When a running robot falls forward without its ballast plates, the upper front corners of its torso can hit the ground first. Each corner needs a pad to save the sheet panels and the top plate; four pads are made a year. The pad sits on the flat top plate over an M3 thread, which is the datum. From there the outer faces of the side panel and the front panel are 18 mm away. An M3 button screw in the front panel, 6 mm from the thread toward the robot's middle and 4 mm below the plate's top, has a head 5.7 mm wide that stands 1.65 mm out of the panel. The plate is 8 mm thick at that place. Pads will be scuffed on turf and treadmill, and must be changed with a hand key.

To meet the ground before the panels do, the pad must reach past them. It is a square of 41.2 mm. Its two inner sides stand 19 mm from the thread and its two outer ones 22.2 mm, which is 4.2 mm beyond the panel faces. It rises 13 mm above the plate.

I leave it solid. It is small, so hollowing it would save little. PA12 is tough and takes scuffs, and sintering needs no tool for four pieces a year.

The upright corners have a 5 mm radius and the top edge 3 mm, so the pad slides on the ground and doesn't dig in.

One M3 screw holds it. Its head sits 9 mm down in a counterbore, on 4 mm of nylon. The top can wear by 6 mm before the head touches the ground, but the outer sides by only 2 mm before the slot over the front panel's screw head wears through.

A plain 38 mm square, 1 mm beyond the panels, wouldn't save them in a fall flat on the front. The ground then pushes the pad back along the plate, and the screw bears on only 3 x 4 = 12 mm² of nylon. At about 45 MPa that yields at 540 N, while the robot without its plates weighs some 60 kg, or 590 N, and a fall brings several times that. Such a pad would give way by its 1 mm and the panels would hit. The front panel's screw head would also stand 0.65 mm farther out than the pad.

So the pad has a lip down both panel faces, 4 mm thick and 8 mm deep, with its inner faces 18.2 mm from the thread. The pad's two outer sides stand out with it, at 22.2 mm; at 19 mm the lip would hang on 0.8 mm of nylon. The lip pushes on the plate's edge through the panels, over some 30 x 8 = 240 mm² beside its slot. At 45 MPa that takes 10.8 kN, or 18 times the robot's weight. The lip has 0.2 mm of play to the panel and the screw as much in its hole, so both bear at once, and the lip's far larger area takes nearly all of the push.

Over the front panel's screw head the lip has a slot 7 mm wide and 2 mm deep, open below, so that the pad goes on from above. The side panel's lip has the same slot, also 6 mm from the thread and away from the corner, so that one pad, turned a quarter, fits either corner. The lip covers that screw, so the pad must come off before the front panel does.

The model, in CadQuery, shows the pad as it sits on the robot's left corner.

```python
"""Corner guard."""

import cadquery as cq

CLEAR = {3: 3.4}
CAP_HEAD = {3: 5.5}  # ISO 4762


def block(x0, x1, y0, y1, z0, z1):
    return cq.Workplane("XY", origin=(x0, y0, z0)).box(x1 - x0, y1 - y0, z1 - z0, centered=False)


def make_corner_guard():
    """Takes a fall on the torso's upper front corners."""
    inner, low = 18.2, -8  # the lip's faces toward the panels, from the thread, and its lower edge
    return (
        block(-19, inner + 4, -inner - 4, 19, low, 13)
        .edges("|Z").fillet(5)
        .faces(">Z").edges().fillet(3)
        .cut(block(-20, inner, -inner, 20, low - 1, 0))  # for the top plate and the panels
        .cut(block(-9.5, -2.5, -inner - 2, 0, low - 1, 0))  # for the front panel's screw head
        .cut(block(0, inner + 2, 2.5, 9.5, low - 1, 0))  # for the same, with the pad turned a quarter on the right corner
        .faces(">Z").workplane(origin=(0, 0, 13))
        .cboreHole(CLEAR[3], CAP_HEAD[3] + 0.6, 9)
    )


result = make_corner_guard()
```
